Live terminals at up to 95 V stand along the top of a tubular furnace heater, 2,400 mm long. They need a removable guard above and along the right side, largely open on the left for cables and service.

From the heater's axis and front end, looking rearward:

- Terminals: studs up to 259.5 mm high; supports within 43 mm of the centreline. Keep 8 mm from live metal.
- Cabinet: 340 mm of height above the axis.
- Feet: eight, 23° to left and right of the top, centred at 80, 810, 1,590 and 2,320 mm. Their tops are 215 mm from the axis and square to the radius, 15 mm wide and 120 long, with an M4 thread in the middle.

The feet stand on a steel jacket that warms by 350 K, while the guard stays cooler. No copper, zinc or paint. Quantity: 150 a year.

A single folded sheet can guard the top and one side, and stand on all eight feet. I use 1.5 mm stainless 304, which needs no coating, laser-cut flat and given six bends.

The roof's underside is 284 mm above the axis, nearly 25 mm over the studs. The right side is unbroken. On the left, three windows of 610, 660 and 610 mm leave four legs, each 120 mm wide to match its foot.

Sloping shoulders join roof and sides. The windows end just inside the left shoulder, so a strip about 22 mm wide remains there and stiffens the roof's edge over each opening.

The toes are folded to the feet's 23° slope and lie flat on them. Between the outermost feet the jacket grows 2,240 × 17.5 × 10⁻⁶ × 350 = 14 mm, or 7 mm each way. Slots of 22 x 5 mm let the M4 screws move 9 mm each way.

The part in CadQuery (millimetres):

```python
"""Cover."""

from math import cos, radians, sin, tan
import cadquery as cq

LENGTH, JACKET_R = 2400, 200
THIN = 1.5
COVER_BEND = 4.5
TOE_CORNER = 3
COVER_X, COVER_Z, COVER_CHAMFER, COVER_Y = 75, 285, 18, 20
LEG_W, LEGS = 120, (80, 810, 1590, 2320)
FOOT_ANGLE = 23
FOOT_W = 15
TOE_SLOT_W, TOE_SLOT_L = 5, 22  # the hot jacket grows 14 over the feet, and the slots allow 18
WINDOW = (2.5 - COVER_X, COVER_Z - COVER_CHAMFER + 2.5)  # the windows end in the chamfer, just past its bend


def mirrored(half):
    return [(-x, z) for x, z in reversed(half)] + half


TOE_R, TOE_SLOPE = JACKET_R + FOOT_W + THIN / 2, radians(FOOT_ANGLE)
COVER_LINE = mirrored([
    (COVER_X - COVER_CHAMFER, COVER_Z), (COVER_X, COVER_Z - COVER_CHAMFER),
    (COVER_X, TOE_R / cos(TOE_SLOPE) - COVER_X * tan(TOE_SLOPE)),
    (TOE_R * sin(TOE_SLOPE) + FOOT_W / 2 * cos(TOE_SLOPE), TOE_R * cos(TOE_SLOPE) - FOOT_W / 2 * sin(TOE_SLOPE))])


def beside(line, distance):
    """The line moved sideways, to its left if the distance is positive, with sharp corners."""
    points = [cq.Vector(*point) for point in line]
    ways = [(b - a).normalized() for a, b in zip(points, points[1:])]
    sides = [cq.Vector(-way.y, way.x) for way in ways]
    return [point + (m + n) * (distance / (1 + m.dot(n)))
            for point, m, n in zip(points, sides[:1] + sides, sides + sides[-1:])]


def bent(body, corners, radius):
    """The body with its long edges at these corners of the section rounded."""
    edges = [body.edges(cq.selectors.NearestToPointSelector((p.x, LENGTH / 2, p.y))).val() for p in corners]
    return body.newObject(edges).fillet(radius)


# the folded sheet, with the toes bent the other way from the top
outer, inner = beside(COVER_LINE, THIN / 2), beside(COVER_LINE, -THIN / 2)
cover = (
    cq.Workplane("XZ", origin=(0, COVER_Y, 0))
    .polyline(outer + inner[::-1]).close()
    .extrude(-(LENGTH - 2 * COVER_Y))
)
cover = bent(cover, outer[2:6] + [inner[1], inner[6]], COVER_BEND + THIN)
cover = bent(cover, inner[2:6] + [outer[1], outer[6]], COVER_BEND)

# windows between the legs
for front, rear in zip(LEGS, LEGS[1:]):
    plane = cq.Plane(origin=(WINDOW[0], (front + rear) / 2, WINDOW[1]), xDir=(-1, 0, -1), normal=(-1, 0, 1))
    cover = cover.cut(
        cq.Workplane(plane).box(COVER_Z / 2, rear - front - LEG_W, COVER_Z / 2, centered=(False, True, True))
    )

# toe corners
cover = cover.edges().filter(
    lambda edge: edge.Length() < 2 * THIN and abs(edge.Center().x) > COVER_LINE[-1][0] - 0.1
).fillet(TOE_CORNER)

# toe slots
for side in (-1, 1):
    outward = cq.Vector(side * sin(TOE_SLOPE), 0, cos(TOE_SLOPE))
    cover = cover.cut(
        cq.Workplane(cq.Plane(origin=outward * TOE_R, xDir=(0, 1, 0), normal=outward))
        .pushPoints([(y, 0) for y in LEGS])
        .slot2D(TOE_SLOT_L, TOE_SLOT_W)
        .extrude(THIN, both=True)
    )

result = cover
```
